A tracked field robot's road rollers each turn on two 6201 bearings (12 bore, 10 wide, inner ring 18.4 across), whose outer faces lie 18 mm either side of the roller's mid-plane. An M8 bolt runs through the roller and clamps two steel walls whose inner faces are 37.5 mm either side of that plane; we need a piece, two per roller and 800 a year, that carries each bearing on the bolt and keeps the clamping force out of the bearings. A stone under one roller can put 800 N on it, in mud and water.

The bolt has to be tightened firmly without squeezing the bearings, so the two bushes form a solid steel column between the walls. Each is 37.5 mm long, and they butt at the roller's mid-plane.

The inner 18 mm is turned to 12.01, a light press in the bearing. Beyond it an 18 mm collar stops the inner ring, stays clear of the seal outside the ring's 18.4, and spreads the clamping force on the wall. The bore is 8.3, close to the bolt, so the roller can't shift much.

With 400 N at each wall and the bearing's centre 24.5 mm inside it, bending is 9.8 N m. The 12 mm sleeve alone would see 75 MPa, but the clamping force comes on top. The worst place is where the bushes butt, as the chamfer leaves a face only 11 mm across, of 41 mm2. Bending gives 110 MPa there, and a class 8.8 bolt at its usual 25 N m (17 kN) would add 414 MPa, while cold-drawn C45 yields at about 400. So the bolt is tightened to 15 N m, about 10 kN: 243 + 110 = 353 MPa, which cold-drawn C45 takes, and the faces stay pressed together all round. It is a plain bar-lathe part, with 0.5 mm chamfers to start the press fit and a blackened finish. Blackening holds off little rust in mud and water, so the collars are sprayed with protective wax once the roller is bolted in; rust that still forms there stays on the surface of a wall almost 5 mm thick.

CAD program (CadQuery, mm):

```python
"""Roller bush."""

import math
import cadquery as cq

ROLLER_BOLT = 8
ROLLER_HUB_W = 36
BEARINGS = {"6004": (20, 42, 12, 27), "6201": (12, 32, 10, 18.4), "6804": (20, 32, 7, 23.8)}  # bore, outside, width, inner ring
BEAM_W = 80
BEAM_T = 2.5
LEAD_IN, IN_RING = 0.5, 0.01  # chamfers, and the interference of the bearings' seats in metal

bolt = ROLLER_BOLT
hub_w = ROLLER_HUB_W
bearing = "6201"

bore, _, _, ring = BEARINGS[bearing]
seat, collar, end = bore + IN_RING, math.floor(ring - 0.4), BEAM_W / 2 - BEAM_T
hat = (
    cq.Workplane("XY")
    .circle(seat / 2)
    .extrude(hub_w / 2)
    .faces("<Z")
    .edges()
    .chamfer(LEAD_IN)
    .faces(">Z")
    .workplane()
    .circle(collar / 2)
    .extrude(end - hub_w / 2)
    .faces(">Z")
    .workplane()
    .hole(bolt + 0.3)
    .faces(">Z")
    .edges()
    .chamfer(LEAD_IN)
)

result = hat
```
